Inside the root of a robot's aluminium forearm, a fixed acetal tube of 44 mm outside diameter needs support at its front end. The forearm turns round it, ±180 degrees at up to 300 degrees/s. The load is small, about 20 N from the leads in the tube.

The forearm has a bore of 64 H7, open to the rear, that ends at a shoulder where the bore narrows to 62 mm. The tube's front end is level with that shoulder. A drive sleeve spins close by: its end is 11 mm behind the shoulder. The support is fitted into the empty forearm, which is later pushed over the tube from the front, without a view of its end. No lubrication is planned, and it should last as long as the arm. Quantity: 400 a year. Temperatures inside may reach 60 °C.

Acetal on brass runs dry and hardly wears at 20 N, so a plain ring of brass C360 will do; a sealed thin ball bearing, 45 x 58 x 7 mm, would go into the same room, but it would have to be packed out to the tube and to the bore, for no gain at this load.

The ring is 10 mm long. Set against the shoulder, it leaves 1 mm to the spinning sleeve. Outside it is 64.09 mm and is pressed in. Aluminium grows slightly more than brass, but over 40 °C that loosens the fit by less than 0.01 mm.

The bore is 44.3 mm. Pressing may close it by up to 0.1 mm, and the tube still has 0.2 mm of play. At 60 °C acetal's greater growth takes about 0.16 of that, so it still turns freely.

Its rear mouth opens to 45.5 mm, which guides the tube in when the forearm is pushed on blind. The front edge outside is chamfered to start the press. It is turned from brass tube, as nearly half of a solid bar would become chips.

CAD program (build123d, mm):

```python
"""J4 bush. Z is its axis and points forward: z = 0 is the rear face, and the face at z = 10 meets the forearm's shoulder."""

import math
from build123d import *

DRAFT = 1.5  # on sand castings
LEAD_IN = 0.5  # chamfer at the mouth of a seat
RING_LEAD, RING_ANGLE = 3, 20  # depth and angle of the lead-in for an O-ring
PITCH = {3: 0.5, 4: 0.7, 5: 0.8, 6: 1, 8: 1.25, 10: 1.5, 12: 1.75, 36: 1.5}


def taper(length, draft=DRAFT):
    return abs(length) * math.tan(math.radians(draft))


def turned(face, profile):
    """A body of revolution about a face's normal, from (diameter, height) points."""
    section = Face(Wire.make_polygon([(d / 2, 0, z) for d, z in profile]))
    return face * Solid.revolve(section, 360, Axis.Z)


def hole_profile(cut):
    d, depth = cut.d, cut.depth
    if cut.kind == "seat":
        return [(0, 0), (d + 2 * LEAD_IN, 0), (d, -LEAD_IN), (d, -depth), (0, -depth)]
    if cut.kind == "sealed":
        return [(0, 0), (d + 2 * taper(RING_LEAD, RING_ANGLE), 0), (d, -RING_LEAD), (d, -depth), (0, -depth)]
    if cut.kind == "pin":
        return [(0, 0), (d, 0), (d, -depth), (d - 0.2, -depth), (0, -depth - 0.3 * (d - 0.2))]
    if cut.kind in ("tap", "dowel"):
        core, floor = (round(d - PITCH[d], 1), depth + 3 * PITCH[d]) if cut.kind == "tap" else (d - 0.2, depth + 1)
        return [(0, 0), (d, 0), (d, -depth), (core, -depth), (core, -floor), (0, -floor - 0.18 * core * (core <= 25))]
    return [(0, 0), (d, 0), (d, -depth), (0, -depth)]


def machine(cuts):
    """Cuts the holes out of the part that is being built."""
    add([turned(cut.face * Pos(*spot), hole_profile(cut)) for cut in cuts for spot in cut.spots], mode=Mode.SUBTRACT)


J4_BUSH_D = 64
J4_BUSH_L = 10
J4_BUSH_PRESS = 0.09
J4_BUSH = [(45.5, 0), (J4_BUSH_D + J4_BUSH_PRESS, 0), (J4_BUSH_D + J4_BUSH_PRESS, J4_BUSH_L - 0.5), (J4_BUSH_D - 1, J4_BUSH_L), (44.3, J4_BUSH_L), (44.3, 0.6)]
profile = J4_BUSH
cuts = ()

with BuildPart() as piece:
    with BuildSketch(Plane.XZ):
        Polygon(*((d / 2, z) for d, z in profile), align=None)
    revolve(axis=Axis.Z)
    if cuts:
        machine(cuts)

result = piece.part
```
